Three sliding pieces in a robot's gripper each carry a finger toward the gripper's axis and back. This is one of them.

Datum: x from the gripper's axis at mid-stroke, z from the guide's floor.

- Guide: a slot 11 mm wide and 22 mm deep, open outward to x = 45. Grooves 2 mm high and 15 mm across both sides begin at z = 5.7, 10.3 and 14.9.
- Travel: ±3 mm.
- Drive: a fin 4 mm thick reaches x = 18.5 and moves ±3 mm in z. Its slot, at 45°, pulls on a 3.02 × 10 mm hard pin at x = 12.5, z = 9.3, with up to 261 N along z and as much along x, 370 N in all. At its outer end the fin rises no higher than z = 12.3.
- A fixed cover over the guide, underside at z = 22, reaches x = 13.75.
- Finger: sits at z = 24 on M4 screws at x = 22 and 35.5. It is loaded with 131 N along x, 50 mm above its seat.
- Little lubrication, many cycles.
- 1,800 a year.

The finger's load tilts the jaw: 131 N × 63 mm to the middle of the guide is 8.3 N m. It also slides in this state, so I choose 42CrMo4, milled from flat bar, hardened to 52 HRC and ground on sole, flanks and teeth, and in the pin's hole, whose press fit is only 0.02 mm.

The jaw is 31 mm long, which keeps it inside the guide at both ends of travel. Three teeth on each side share the tilting load. The body in its width and the teeth in their height have 0.1 mm of play in the guide.

A 5 mm slot takes the fin, and the pin is pressed across it. Near the axis the slot runs through the full height. Farther out, to x = 23, it stops at z = 13.7, because the inner finger screw's blind hole comes down to about z = 14.6 just above.

The inner end is cut down to z = 21.7 as far as x = 17, so it runs under the cover. With the jaw fully in, that step is at x = 14 and still clears the cover's edge.

CAD program (build123d, mm):

```python
"""Jaw. Here the guide's floor is at z = 26, not at 0 as in the brief; x is the same."""

import math
from build123d import *

PITCH = {2: 0.4, 2.5: 0.45, 3: 0.5, 4: 0.7, 5: 0.8, 6: 1, 8: 1.25}
BODY_TOP = 48
GUIDE_FLOOR, GUIDE_W, TOOTH_W, TOOTH_H, TOOTH_Z = 26, 11, 15, 2, (31.7, 36.3, 40.9)
GUIDE_PLAY = 0.1
WEDGE_PIN = (12.5, 35.3, 3)
JAW_TOP, JAW_FROM, JAW_STEP, JAW_END = 50, 9, 17, 40
FORK_W, FORK = 5, ((13.3, JAW_TOP), (20.5, 39.7))  # the slot for the fin, in two steps of (reach, height)
FINGER_SCREWS = (22, 35.5)
ALONG_Y = Rot(-90, 0, 0)


def broken(points):
    """The corners of a half section; a third number chamfers that corner."""
    out = []
    for before, point, after in zip([points[-1], *points], points, [*points[1:], points[0]]):
        if len(point) == 2:
            out.append(point)
            continue
        for other in (before, after):
            share = point[2] / math.dist(point[:2], other[:2])
            out.append((point[0] + (other[0] - point[0]) * share, point[1] + (other[1] - point[1]) * share))
    return out


def half_section(points):
    """The sketch of a turned piece, from (radius, z) corners."""
    return Face(Wire.make_polygon([(r, 0, z) for r, z in broken(points)]))


def tapped(thread, depth):
    """Half section of a blind tapped hole below z = 0, with the tap drill's run-on and point."""
    core, end = (thread - PITCH[thread]) / 2, depth + 2 * PITCH[thread]
    return half_section([(0, 0), (thread / 2, 0), (thread / 2, -depth), (core, -depth), (core, -end), (0, -end - 0.6 * core)])


def holes(section, places):
    """A hole of this half section at each place."""
    cutter = Solid.revolve(section, 360, Axis.Z)
    return [cutter.moved(place) for place in places]


floor = GUIDE_FLOOR + GUIDE_PLAY / 2
start = (Align.MIN, Align.CENTER, Align.MIN)
with BuildPart() as part:
    with Locations((JAW_FROM, 0, floor)):
        Box(JAW_END - JAW_FROM, GUIDE_W - GUIDE_PLAY, JAW_TOP - floor, align=start)
    with Locations([(JAW_FROM, 0, z + GUIDE_PLAY / 2) for z in TOOTH_Z]):
        Box(JAW_END - JAW_FROM, TOOTH_W - 4 * GUIDE_PLAY, TOOTH_H - GUIDE_PLAY, align=start)
    with Locations((0, 0, BODY_TOP - 0.3)):  # runs under the cover
        Box(JAW_STEP, TOOTH_W, 5, align=start, mode=Mode.SUBTRACT)
    for reach, top in FORK:
        with BuildSketch():
            SlotCenterToCenter(2 * reach, FORK_W)
        extrude(amount=top, mode=Mode.SUBTRACT)
    with Locations(Pos(WEDGE_PIN[0], 0, WEDGE_PIN[1]) * ALONG_Y):
        Hole(WEDGE_PIN[2] / 2)
    add(holes(tapped(4, 7), [Pos(x, 0, JAW_TOP) for x in FINGER_SCREWS]), mode=Mode.SUBTRACT)

result = part.part
```
